- Fills the 19 mm between the top of a desk's left pedestal and the desktop, at the outer end, and finishes that edge on three sides.
- Datum: the desk's centre line (x, left negative) and the front of its posts (y).
- Below: two posts, x -670 to -628, at y 0 to 46 and 664 to 710, with a frame rail between. The rear post's top has a pocket for the curtain's tail, x -651 to -628, y 677 to 695 and 64 mm deep. An 8 mm dowel stands up from the rear post at x -659, y 698 and goes on into the desktop.
- Beside it: a sliding board whose edge runs at x -629, and fixed strips towards the rear that end at x -630.
- Above: the desktop, which overhangs the posts by 22 mm. The moulding should stay inside that.
- The tail of a slatted curtain drops past the rear. Its end reaches x -647 and it fills y 683 to 691; it may swing a few millimetres and must not catch.
- It passes on part of a 500 N desktop load, in compression.
- 60 a year, for a heated room.

This is a mahogany strip 19 mm thick, from x -688 to -630. That covers nearly all of the posts' tops and leaves the sliding board 1 mm of room. It overhangs the posts by 18 mm at front, end and rear, so it sits 4 mm inside the desktop's edge and reads as a smaller step under it.

The edge has a 4 mm round over a 2 mm one, with a small cove above. These are stock cutter shapes, run from both faces on a router.

At the rear a notch goes right through, to x -651 and from y 680 to 697. It leaves the curtain's tail 4 mm at its end and 3 mm in front. An 8.1 mm hole lets the dowel pass through to the desktop, with 4 mm of wood between hole and notch. Compression from the desktop is spread along the strip and is small.

The part in CadQuery (millimetres):

```python
"""Left end moulding."""

import math

import cadquery as cq

WIDTH = 1340
DEPTH = 710
POST_W = 42
OUTER_X = (WIDTH - POST_W) / 2
DOWEL_HOLE = 8.1
DOWEL_OUT = 10
POST_DOWEL_Y = 698
LOWER_T = 19
LOWER_EDGE = (18, 4, 1, 3, 2)
QUIRK = 1
LOWER_X = 630
SLOT_Y = (671, 697)
SIDE_X = 636
POST_DOWEL_X = OUTER_X + DOWEL_OUT
TRACK_DEEP = 12
LOWER_NOTCH = (SIDE_X + TRACK_DEEP + 3, 680)


def block(x, y, z):
    """A box between two values on each axis."""
    spans = (x, y, z)
    return (
        cq.Workplane("XY")
        .box(*(abs(b - a) for a, b in spans))
        .translate(tuple(sum(s) / 2 for s in spans))
    )


def mould(body, edge, thickness, lines):
    """Runs a thumb moulding along lines, each (a point on it, the way out)."""
    nose, r, land, cove, small = edge
    x, z = nose - r - land, thickness - QUIRK - cove
    k = math.sqrt(0.5)
    for point, out in lines:
        plane = cq.Plane(origin=point, xDir=out, normal=cq.Vector(out).cross(cq.Vector(ABOVE)))
        waste = (
            cq.Workplane(plane)
            .moveTo(x - cove, thickness + 1)
            .lineTo(x - cove, z + cove)
            .threePointArc((x - cove * k, z + cove - cove * k), (x, z))
            .lineTo(nose - r, z)
            .threePointArc((nose - r + r * k, z - r + r * k), (nose, z - r))
            .lineTo(nose, small)
            .threePointArc((nose - small + small * k, small - small * k), (nose - small, 0))
            .lineTo(nose - small, -1)
            .lineTo(nose + 1, -1)
            .lineTo(nose + 1, thickness + 1)
            .close()
            .extrude(2 * WIDTH, both=True)
        )
        body = body.cut(waste)
    return body


ABOVE = (0, 0, 1)
FRONT_LINE, REAR_LINE = ((0, 0, 0), (0, -1, 0)), ((0, DEPTH, 0), (0, 1, 0))


def end_board(hand, x, edge, thickness, notch):
    end_line = ((hand * WIDTH / 2, 0, 0), (hand, 0, 0))
    board = block((hand * x, hand * (WIDTH / 2 + edge[0])), (-edge[0], DEPTH + edge[0]), (0, thickness))
    board = mould(board, edge, thickness, [FRONT_LINE, end_line, REAR_LINE])
    # the tambour's tail drops through here
    return board.cut(block((hand * x, hand * notch[0]), (notch[1], SLOT_Y[1]), (0, thickness)))


hand = -1

dowel_hole = (
    cq.Workplane("XY")
    .center(hand * POST_DOWEL_X, POST_DOWEL_Y)
    .circle(DOWEL_HOLE / 2)
    .extrude(LOWER_T, both=True)
)

result = end_board(hand, LOWER_X, LOWER_EDGE, LOWER_T, LOWER_NOTCH).cut(dowel_hole)
```
